- Front wheel of a rubber track, over which the track returns. Datum: the wheel's centre; 400 a year.
- Track: forged bars every 72, whose faces wrap at radius 132; guide horns 31 apart at the root.
- Fixed shaft, 30 in diameter, with oil holes 8 to each side of the middle. Two flanged bushes 30 x 34 x 26, flange 42 x 2.
- Fixed collars, 67 in diameter, begin 32.5 to each side. Their floors, at 42, take the bushes' thrust.
- Metal face seals 45 x 58 x 21, in 10° ramped seats 61 at the widest and 9.5 deep, floors 22 apart.
- Fork cheeks 50.5 to each side.
- Loads: 19.6 kN rearward with 4.7 kN sideways at the rim; 35.3 kN at a kerb; 27 rpm.
- Mud and water; 1,000 hours without service, so it needs an oil reserve.

Side load at the rim tries to tilt the wheel, so the bushes must stand far apart, yet the seals want the same length. I put the bushes in 43 mm bosses that reach out through the seals. Their middles are then about 58 apart and see (9.8 + 10.8 kN) / (30 × 26 mm) = 26 MPa.

The wheel is sand-cast in 42CrMo4, then turned, hardened and ground. The rim is 263.8 in diameter and 30 wide, to run between the horns. A 14 mm web with five 44 mm windows joins it to an 82 mm hub. Draft is 3° from a parting at mid-width, where the windows are narrowest, and the web's corners have 6 mm fillets.

An oil chamber, 56 in diameter and 22 long, lies between the bushes. It is wider than their 34 mm bore, so a core forms it. Two 4 mm drillings feed both seals.

The model, in build123d:

```python
"""Idler wheel."""

import math
from build123d import *

BUSH_D = 34
BUSH_FLANGE_T = 2
END_PLAY = 0.5
SEAL_RAMP, SEAL_LIP, SEAL_LIP_L, SEAL_LIP_SLOPE, SEAL_GAP, SEAL_FLOOR_GAP = 10, 0.3, 1.8, 0.8, 3, 0.5
SEAL_OVER = 3  # the seat's widest diameter over that of the lapped rings
COLLAR_WALL, COLLAR_GAP = 3, 1  # a collar stands in a recess of the wheel, and the gap keeps stones off the seal


def seat_depth(seal):
    """A seal is (bore, outside, width), as in its maker's list."""
    return (seal[2] - SEAL_GAP) / 2 + SEAL_FLOOR_GAP


def seal_room(seal):
    """From the floor of one seat to the floor of the other."""
    return seal[2] + 2 * SEAL_FLOOR_GAP


def ramp_r(seal, z):
    """The radius of a seat's ramp, z above its floor."""
    return (seal[1] + SEAL_OVER) / 2 - (seat_depth(seal) - SEAL_LIP_L - z) * math.tan(math.radians(SEAL_RAMP))


def seal_seat(seal, floor, way=1):
    """A seat's profile in rising z; it opens toward `way`."""
    deep = seat_depth(seal)
    crest = deep - SEAL_LIP_L
    lip = ramp_r(seal, crest) - SEAL_LIP
    profile = [(ramp_r(seal, 0), 0, "R", 0.5), (ramp_r(seal, crest), crest), (lip, crest + SEAL_LIP_SLOPE), (lip, deep, "C", 0.5)]
    return [(r, floor + way * z, *ease) for r, z, *ease in profile][::way]


def collar_r(seal):
    return (seal[1] + SEAL_OVER) / 2 + COLLAR_WALL


IDLER_R, IDLER_W = 131.9, 30  # its rim runs on the core bars, between the guide horns
IDLER_RIM_T, IDLER_WEB, IDLER_HUB_D = 16, 14, 82
IDLER_DRAFT, IDLER_FILLET = 3, 6
IDLER_HOLES, IDLER_HOLE_D, IDLER_HOLE_PCD = 5, 44, 158
YOKE_W = 131
CHEEK_T = 15
IDLER_SHAFT_L, IDLER_FLAT_L = YOKE_W - 2, CHEEK_T - 0.5
IDLER_SEAL = (45, 58, 21)
IDLER_BOSS_D = 43
IDLER_COLLAR_BACK = 8
IDLER_THRUST = IDLER_SHAFT_L / 2 - IDLER_FLAT_L - IDLER_COLLAR_BACK  # the floor of the collar's seat, from the wheel's centre
IDLER_FLOOR = IDLER_THRUST - seal_room(IDLER_SEAL)
IDLER_HUB_L = 2 * (IDLER_THRUST - END_PLAY / 2 - BUSH_FLANGE_T)
CHAMBER_D = 56
CHAMBER_L = 22
SEAL_WAY_D = 4
SEAL_WAY_AT = 25


def eased(points):
    """An outline whose corners may carry ("C", chamfer) or ("R", radius), as (point, centre of the arc that ends there or None)."""
    steps = []
    for k, p in enumerate(points):
        here = Vector(*p[:2])
        if len(p) == 2:
            steps.append((here, None))
            continue
        back, on = ((Vector(*points[(k + way) % len(points)][:2]) - here).normalized() for way in (-1, 1))
        half = math.acos(back.dot(on)) / 2
        reach = p[3] if p[2] == "C" else p[3] / math.tan(half)
        centre = None if p[2] == "C" else here + (back + on).normalized() * (p[3] / math.sin(half))
        steps += [(here + back * reach, None), (here + on * reach, centre)]
    return steps


def outline(points, plane=Plane.XY):
    """The face inside such an outline."""
    steps = eased(points)
    with BuildSketch(plane) as face:
        with BuildLine():
            for (start, _), (end, centre) in zip(steps[-1:] + steps, steps):
                if centre is not None:
                    ThreePointArc(start, centre + ((start + end) / 2 - centre).normalized() * (end - centre).length, end)
                elif (end - start).length > 1e-6:
                    Line(start, end)
        make_face()
    return face.sketch


def half_section(outside, inside=None):
    """Half the section of a turned piece, from its outer and inner profiles (radius, z), both in rising z."""
    return outline(outside + (inside or [(0, outside[0][1]), (0, outside[-1][1])])[::-1], Plane.XZ)


def both_ends(end):
    """A profile that is the same at both ends, from its upper one."""
    return [(r, -z, *ease) for r, z, *ease in reversed(end)] + end


def polar(radius, angles):
    return [(radius * math.cos(math.radians(a)), radius * math.sin(math.radians(a))) for a in angles]


def spaced(count, start=0):
    return [start + k * 360 / count for k in range(count)]


FLIP = Rot(180, 0, 0)
ENDS = (Location(), FLIP)  # both ends of an axle


def wheel_mouth(seal, floor, end):
    """At each end of a roller or idler: a seat for the face seal, and a recess for the collar."""
    recess = collar_r(seal) + COLLAR_GAP
    return [*seal_seat(seal, floor), (recess, floor + seat_depth(seal), "R", 0.5), (recess, end, "C", 0.5)]


IDLER_INSIDE = both_ends([(BUSH_D / 2, IDLER_HUB_L / 2, "C", 0.8)])
IDLER_MOUTH = wheel_mouth(IDLER_SEAL, IDLER_FLOOR, IDLER_HUB_L / 2)
CHAMBER = both_ends([(CHAMBER_D / 2, CHAMBER_L / 2, "R", 3)])  # cored
SEAL_WAYS = polar(SEAL_WAY_AT, spaced(2))


def idler_profile(stock=0.0):
    """The idler's outside; `stock` stands on the faces that are turned."""
    lean = math.tan(math.radians(IDLER_DRAFT))
    rim_in, rim_z, hub_z = IDLER_R - IDLER_RIM_T, IDLER_W / 2 + stock, IDLER_HUB_L / 2 + stock
    half = [(IDLER_R + stock, rim_z, "R", 3), (rim_in + lean * (rim_z - IDLER_WEB / 2), rim_z), (rim_in, IDLER_WEB / 2, "R", IDLER_FILLET),
            (IDLER_HUB_D / 2 + lean * (IDLER_HUB_L - IDLER_WEB) / 2, IDLER_WEB / 2, "R", IDLER_FILLET), (IDLER_HUB_D / 2 - lean * stock, hub_z)]
    return both_ends(half)


def idler_window():
    """A cast opening in the web, narrowest at the parting."""
    flare = IDLER_HOLE_D / 2 + IDLER_WEB * math.tan(math.radians(IDLER_DRAFT))
    with BuildPart() as window:
        revolve(half_section([(flare, -IDLER_WEB), (IDLER_HOLE_D / 2, 0), (flare, IDLER_WEB)]), Axis.Z)
    return window.part


end, beyond = IDLER_HUB_L / 2, (IDLER_MOUTH[-1][0] + COLLAR_GAP, IDLER_HUB_L / 2)
seal_groove = half_section([*IDLER_MOUTH, beyond, (beyond[0], end + 1)], [(IDLER_BOSS_D / 2, IDLER_FLOOR, "R", 0.5), (IDLER_BOSS_D / 2, end + 1)])
with BuildPart() as wheel:
    revolve(half_section(idler_profile(), IDLER_INSIDE), Axis.Z)
    revolve(half_section(CHAMBER), Axis.Z, mode=Mode.SUBTRACT)
    for side in ENDS:
        revolve(side * seal_groove, Axis.Z, mode=Mode.SUBTRACT)
    with Locations(*SEAL_WAYS):
        Cylinder(SEAL_WAY_D / 2, 2 * IDLER_FLOOR, mode=Mode.SUBTRACT)
    with PolarLocations(IDLER_HOLE_PCD / 2, IDLER_HOLES):
        add(idler_window(), mode=Mode.SUBTRACT)

result = wheel.part
```
